A servo motor of 79 kg and 90 N m hangs on a planetary gearbox by way of this piece, which must keep their shafts in line. The gearbox, at the datum face, offers a 159.95 spigot 5 long, M12 threads 26 deep at 196 across by 100 up, and a hub that reaches 66 forward, bored to the datum; its 84 mm collar is closed by an M8 x 35 screw, 56 ahead and 30 to the left of the axis as seen from the gearbox, inserted and tightened from below after the motor is bolted on. The motor has a 179.95 pilot 4 long, a 232 square flange 22 thick with M16 x 50 screws at 192 square, and a shaft 80 long that mustn't touch the hub's floor. The inside must stay dust-tight; make 150 a year.

Alignment decides the process: both pilots, 180 and 160, are finished in one holding in a block of aluminium 6061-T6. The outside follows the 232 square flanges.

Length comes from the shaft. At 82 mm, its 80 mm end stops 2 short of the hub's floor. The 166 bore clears the 84 mm collar.

Four M12 screws go through to the gearbox. Their heads are sunk 14, since the motor's flange covers them. The motor's M16 screws reach 28 mm into threads 32 deep, enough in aluminium.

The clamp screw needs a way in from below, so a port stands in the underside in line with it, 26 from the motor's face. Its 28.5 hole passes screw and driver, and an M30 x 1.5 thread at its mouth takes a plug against dust.

The part in build123d (millimetres):

```python
"""Motor adapter. z runs to the rear, from the motor's face at 0 to the gearbox's face, the brief's datum, at 82; y is up, and x points right as seen from the gearbox."""

import math
from collections import namedtuple
from build123d import *

Thread = namedtuple("Thread", "d pitch")
M3, M4, M5, M6, M8 = Thread(3, 0.5), Thread(4, 0.7), Thread(5, 0.8), Thread(6, 1), Thread(8, 1.25)
M10, M12, M16, M24 = Thread(10, 1.5), Thread(12, 1.75), Thread(16, 2), Thread(24, 3)
M30X15 = Thread(30, 1.5)
CLEARANCE = {M3: 3.2, M4: 4.5, M5: 5.5, M6: 6.6, M8: 9, M10: 11, M12: 13.5, M16: 17.5, M24: 25}
COUNTERBORE = {M6: 11, M8: 14, M12: 20, M16: 26, M24: 40}
DRILL_POINT = 140
LEAD_IN = 1
UNDER = 270
FRONT, REAR = -1, 1
SIDE = 250
HALF = SIDE / 2
FRAME, FRAME_CORNER_D, FRAME_SCREW_PITCH = 232, 312, 192
GEARBOX_X = 1302
GEARBOX_SPIGOT_D = 160
ADAPTER_X = 1220
ADAPTER_L = GEARBOX_X - ADAPTER_X
ADAPTER_BORE, ADAPTER_RECESS, ADAPTER_SCREWS, ADAPTER_SINK, MOTOR_SCREW_DEPTH = 166, 6, (196, 100), 14, 32
CLAMP_Z = -66
CLAMP_L = 20
CLAMP_SCREW_R = 30
ADAPTER_PORT_THREAD_L = 20
MOTOR_PILOT_D = 180


def on_end(spots, z, way):
    """Places at spots (x, y) on a face that looks to the front or the rear."""
    return [Location((x, y, z), (0, 0 if way == REAR else 180, 0)) for x, y in spots]


def on_face(angle, z, across=0, height=HALF):
    """A place on the long face at that angle about the axis; its x runs to the rear."""
    c, s = math.cos(math.radians(angle)), math.sin(math.radians(angle))
    return Location(Plane((height * c + across * s, height * s - across * c, z), x_dir=(0, 0, 1), z_dir=(c, s, 0)))


def grid(x_pitch, y_pitch, x_count=2, y_count=2, middle=(0, 0)):
    return [(middle[0] + (i - (x_count - 1) / 2) * x_pitch, middle[1] + (j - (y_count - 1) / 2) * y_pitch) for i in range(x_count) for j in range(y_count)]


FRAME_HOLES = grid(FRAME_SCREW_PITCH, FRAME_SCREW_PITCH)
ADAPTER_HOLES = grid(*ADAPTER_SCREWS)
ADAPTER_PORT = on_face(UNDER, ADAPTER_L + CLAMP_Z + CLAMP_L / 2, CLAMP_SCREW_R, FRAME / 2)
DOWN = (Align.CENTER, Align.CENTER, Align.MAX)


def square_section(side, corner_d, z=0):
    """A square whose corners are left round."""
    with BuildSketch(Plane.XY.offset(z)) as section:
        Rectangle(side, side)
        Circle(corner_d / 2, mode=Mode.INTERSECT)
    return section.sketch


def core(thread):
    """The tap drill."""
    return round(thread.d - thread.pitch, 1)


def point_length(d):
    return d / 2 / math.tan(math.radians(DRILL_POINT / 2))


def plain_hole(d, depth):
    Cylinder(d / 2, depth, align=DOWN, mode=Mode.SUBTRACT)


def drilled_hole(d, depth):
    plain_hole(d, depth)
    with Locations((0, 0, -depth)):
        Cone(0, d / 2, point_length(d), align=DOWN, mode=Mode.SUBTRACT)


def tapped_hole(thread, depth):
    plain_hole(thread.d, depth)
    drilled_hole(core(thread), depth + 2 * thread.pitch)


def counterbored_hole(thread, depth, sink):
    plain_hole(CLEARANCE[thread], depth)
    plain_hole(COUNTERBORE[thread], sink)


def lead_in(d, size=LEAD_IN):
    Cone(d / 2 - size, d / 2 + size, 2 * size, align=DOWN, mode=Mode.SUBTRACT)


with BuildPart() as adapter:
    extrude(square_section(FRAME, FRAME_CORNER_D), ADAPTER_L)
    with Locations(*on_end([(0, 0)], 0, FRONT)):
        plain_hole(ADAPTER_BORE, ADAPTER_L - ADAPTER_RECESS)
        plain_hole(MOTOR_PILOT_D, ADAPTER_RECESS)
        lead_in(MOTOR_PILOT_D)
    with Locations((0, 0, ADAPTER_L)):
        plain_hole(GEARBOX_SPIGOT_D, ADAPTER_RECESS)
        lead_in(GEARBOX_SPIGOT_D)
    with Locations(*on_end(FRAME_HOLES, 0, FRONT)):
        tapped_hole(M16, MOTOR_SCREW_DEPTH)
    with Locations(*on_end(ADAPTER_HOLES, 0, FRONT)):
        counterbored_hole(M12, ADAPTER_L, ADAPTER_SINK)
    with Locations(ADAPTER_PORT):
        plain_hole(M30X15.d, ADAPTER_PORT_THREAD_L)
        plain_hole(core(M30X15), FRAME / 2)

result = adapter.part
```
